Turned by finger, this screw breaks up a sprinkler's jet by bringing its end into the water. Distances are from the jet's axis, along the screw. A fixed M4 × 0.7 threaded bush reaches from 7 to 17.1 mm; its outer end face is 7.8 mm across. The jet is 3.5 mm thick, and a moving vane passes about 1 mm beyond its axis, which the screw must never touch.

The user needs every setting from clear of the jet to its centre. A spring round the screw, 5.2 mm inside and 6.8 mm outside, pushes outward from the bush's end face, so that vibration doesn't turn the screw; it is to work between 14 and 10.5 mm long. The place is always wet. 100,000 a year.

A positive stop protects the vane. Under the head is a plain 4.9 mm shoulder, 10.5 mm long, which is too wide for the M4 thread and meets the bush's end face. The screw is 27.5 mm long under the head, so its point then stands 27.6 − 27.5 = 0.1 mm short of the jet's axis, about 1 mm from the vane. Five turns back, 3.5 mm, take it clear of the jet.

The same shoulder guides the spring with 0.3 mm to spare and keeps it from being crushed below 10.5 mm. The head is 6.8 mm across, as wide as the spring, and 4 mm high for the fingers. Wet fingers slip on a smooth side, so it has a straight knurl: 36 grooves, 0.6 mm apart and 0.25 mm deep.

I cold-head the blank in stainless 304, turn the 3.1 mm relief between shoulder and thread, which heading can't form, and roll the thread and the head's knurl. The thread is 12.8 mm long, so that it fills the bush when the screw is backed off. A 3 mm cone at the end lets the user bring the metal into the jet little by little.

The model, in CadQuery:

```python
"""Diffuser screw, point down. z = 0 is the underside of the head, 27.6 from the jet's axis when the screw is fully in."""

import cadquery as cq

M4 = (4, 0.7)
PLAY = 0.1
PIVOT_D = 5
SCREW_HEAD, SCREW_DIMPLE, SCREW_L, SCREW_POINT = (6.8, 4), (3.4, 0.4), 27.5, 3
DIFFUSER_SPRING = {"wire": 0.8, "outer": 6.8, "active_coils": 7, "free_length": 20, "fitted_length": 14}
SCREW_TURNS = (-16, 5)  # out of its thread; in until its shoulder meets the threaded bush, with the point on the jet's axis and 1 clear of the vane
SCREW_SHOULDER, SCREW_RELIEF = (PIVOT_D - PLAY, DIFFUSER_SPRING["fitted_length"] - SCREW_TURNS[1] * M4[1]), (3.1, 1.2)
SCREW_KNURL = (36, 0.25)  # grooves round the head, for wet fingers, and their depth

(r, shoulder, relief, thread, dimple), h, stop = (size[0] / 2 for size in (SCREW_HEAD, SCREW_SHOULDER, SCREW_RELIEF, M4, SCREW_DIMPLE)), SCREW_HEAD[1], -SCREW_SHOULDER[1]

result = (
    cq.Workplane("XZ")
    .moveTo(0, h - SCREW_DIMPLE[1])
    .lineTo(dimple - 0.4, h - SCREW_DIMPLE[1])
    .lineTo(dimple, h)
    .lineTo(r - 0.8, h)
    .tangentArcPoint((r, h - 0.8), relative=False)
    .lineTo(r, 0.3)
    .tangentArcPoint((r - 0.3, 0), relative=False)
    .lineTo(shoulder, 0)
    .lineTo(shoulder, stop)
    .lineTo(relief, stop)
    .lineTo(relief, stop - SCREW_RELIEF[1])
    .lineTo(thread, stop - SCREW_RELIEF[1])
    .lineTo(thread, SCREW_POINT - SCREW_L)
    .lineTo(0.3, -SCREW_L)
    .lineTo(0, -SCREW_L)
    .close()
    .revolve(360, (0, 0), (0, 1))
    .cut(cq.Workplane("XY").polarArray(r, 180 / SCREW_KNURL[0], 360, SCREW_KNURL[0]).polygon(4, 2 * SCREW_KNURL[1]).extrude(h))  # knurl
)
```
